Background: a model railway coupler swings on a post inside a pocket that is open below. This piece closes the pocket and keeps the coupler and its centring spring in.

Datum: the post's axis and the flat end of the post; y toward the pocket's mouth, z up; mm.

- The post is 2.7 across at its end, with a pilot hole for a 1.4 screw.
- The pocket's back wall, y −4.3 to −3.3, ends at the same level as the post.
- At the mouth, y 3.1 to 5, two jaws 6 apart reach 0.6 below that level.
- A flat spring lies on that level from y −3.2 to 3.6.
- The coupler's neck passes the mouth with its underside at z 0.2, swings 13° each way and must not sag.
- An axle turns 3.3 below, near the back wall.
- Two per car, 40,000 a year.

A flat plate does the job: 9.3 mm long, from the back of the rear wall to the mouth. It bears on that wall and on the post, so the screw pulls it against two firm seats.

It is 5.8 mm wide and lies between the jaws with 0.1 mm at each side. They keep it from turning, so one screw is enough. The screw's hole is 1.6 mm, a free fit.

HIPS, moulded 1.2 mm thick, is stiff enough for a coupler that weighs well under a gram, and leaves about 2 mm above the axle.

The coupler's neck runs 0.2 mm above the plate's level. A raised land at the mouth, 0.8 mm long and 0.2 mm high, carries it there. The land spans the full width, so it supports the neck through the whole swing. It starts at y 4.2 and stays clear of the spring.

The model, in CadQuery:

```python
"""Pocket cover. Seats on the post and the pocket's back wall; the jaws at the pocket's mouth keep it from turning."""

import cadquery as cq

SPINE_WALL = 1
POCKET_W = 6
MOUTH_Y = 71.5
POST_Y = 66.5
POCKET_BACK = 3.3
COVER_T = 1.2
LAND_L, LAND_H = 0.8, 0.2  # on the cover, under the coupler's neck
COVER_SCREW = (1.4, 4)

cover = (
    cq.Workplane("XY", origin=(0, -POCKET_BACK - SPINE_WALL, -COVER_T))
    .box(POCKET_W - 0.2, MOUTH_Y - POST_Y + POCKET_BACK + SPINE_WALL, COVER_T, centered=(True, False, False))
    .faces(">Z")
    .workplane(origin=(0, 0, 0))
    .hole(COVER_SCREW[0] + 0.2)
)

# Land that carries the coupler's neck at the mouth
land = cq.Workplane("XY", origin=(0, MOUTH_Y - POST_Y - LAND_L, 0)).box(
    POCKET_W - 0.2, LAND_L, LAND_H, centered=(True, False, False)
)

result = cover.union(land)
```
